A wrapping robot's steering is pulled to one side by a long tension spring. This part holds the spring's fixed end under the deck.

- The deck is a horizontal steel plate 6 mm thick, and may be drilled up to 20 mm. Its underside is the datum.
- Another plate lies on the deck over part of this spot, so nothing may stand above the deck's top face.
- The spring ends in a round loop of 4.5 mm wire, 29 mm inside. The loop lies level, with its wire centred 81 mm below the datum.
- The pull is horizontal, 310 to 570 N, and its direction swings by about 2° as the robot steers.
- The loop must not slip off, and must go on from below, drawn by a puller.
- Dry indoor use; 200 a year.

The spring pulls sideways 81 mm below the plate, so this is a short cantilever. I turn it from S355 bar, which can be welded into the deck.

The shank is 17.9 mm thick. At the deck's underside the moment is 570 × 0.081 = 46 N·m, which gives about 82 MPa on a section modulus of 563 mm³. The upper end is chamfered and finishes level with the deck's top, 87 mm above the loop's centre.

The loop lies in a groove 5 mm wide, turned down to 12 mm. It gives the 4.5 mm wire 0.5 mm of room, so the loop can turn as the pull swings. Bending is small there, because the force acts in the groove itself. Below it a 2.5 mm collar of full diameter keeps the loop on. The 29 mm loop passes over that collar easily during fitting.

The part in CadQuery (millimetres):

```python
"""Anchor post, drawn upside down: the origin lies on the post's axis, level with the centre of the loop's wire, z points down, and the deck's underside lies at z = -81."""

import cadquery as cq

DECK = 295
HOOK_Z = 208
POST_BAR = 18
POST_NECK = 12

reach = DECK - HOOK_Z

bar, neck = POST_BAR / 2 - 0.05, POST_NECK / 2
post = (
    cq.Workplane("XZ")
    .polyline([
        (0, -reach), (bar - 1, -reach), (bar, 1 - reach), (bar, -2.5), (neck, -2.5),
        (neck, 2.5), (bar, 2.5), (bar, 4.5), (bar - 0.5, 5), (0, 5),
    ])
    .close()
    .revolve(360, (0, 0), (0, 1))
)

result = post
```
